Please design the tie that holds the two long beams of a robot rail parallel. The beams' inner faces are 540 mm apart, and a tie sits at each of six supports, which makes 1,800 a year.

The tie also carries the sheet trays of a cable chain. Its top must lie 92 mm above the floor, and nothing may hang lower than 20 mm. Take the middle between the beams as datum. Two trays meet end to end over the tie's centre line. Their 6.6 mm holes are 40 and 200 mm to the left of the datum, 25 mm before and behind the joint. At one support the chain's end bracket is fixed too, 90 and 150 mm to the left, 25 mm before the joint.

When the robot swings, a beam is pushed sideways with 3.3 kN, 200 mm above the tie's centre line.

The push on the beam bends the tie with 3.3 kN · 0.2 m = 660 N m. A 100 x 60 x 6 box section, laid flat, has a section modulus of about 30·10³ mm³, so it sees 22 MPa even if one tie takes it all. S235 is ample.

Laid flat, the section has its underside 32 mm above the floor. Its 100 mm width gives both trays a seat: between the 12 mm corners 76 mm is flat, and the holes lie 25 mm either side of the middle.

The piece is sawn square to 540 mm and welded between the beams, so its length sets their distance. Six M6 threads go straight through the 6 mm top wall. Every tie gets the chain bracket's two holes, though only one uses them, so there is a single part and a single drilling jig. It is painted with the welded frame.

The part in FreeCAD (millimetres):

```python
"""Cross member."""

import FreeCAD as App
import Part
from FreeCAD import Vector


def bar(length, width, height, corner):
    """A bar along X, centred on the origin, with its long edges rounded."""
    box = Part.makeBox(length, width, height, Vector(-length / 2, -width / 2, -height / 2))
    return box.makeFillet(corner, [e for e in box.Edges if e.BoundBox.XLength > length / 2])


GAUGE = 660
BEAM = (120, 200, 8)
CROSS = (100, 60, 6)
TRAY_X = -120
TRAY_L = 1098
CHAIN_SCREWS = [(-30, TRAY_L - 24), (30, TRAY_L - 24)]

# tray and chain screws
points = [(TRAY_X + x, y) for x in (-80, 80) for y in (-25, 25)] + [(TRAY_X + x, -25) for x, _ in CHAIN_SCREWS]
tap = 6
thread = CROSS[2] + 2

size = CROSS
length = GAUGE - BEAM[0]
corner = 2 * CROSS[2]

piece = bar(length, size[0], size[1], corner)
piece = piece.cut(bar(length, size[0] - 2 * size[2], size[1] - 2 * size[2], corner - size[2]))
for x, y in points:
    piece = piece.cut(Part.makeCylinder(tap / 2, thread, Vector(x, y, size[1] / 2 - thread)))

result = piece
Part.show(result)
```
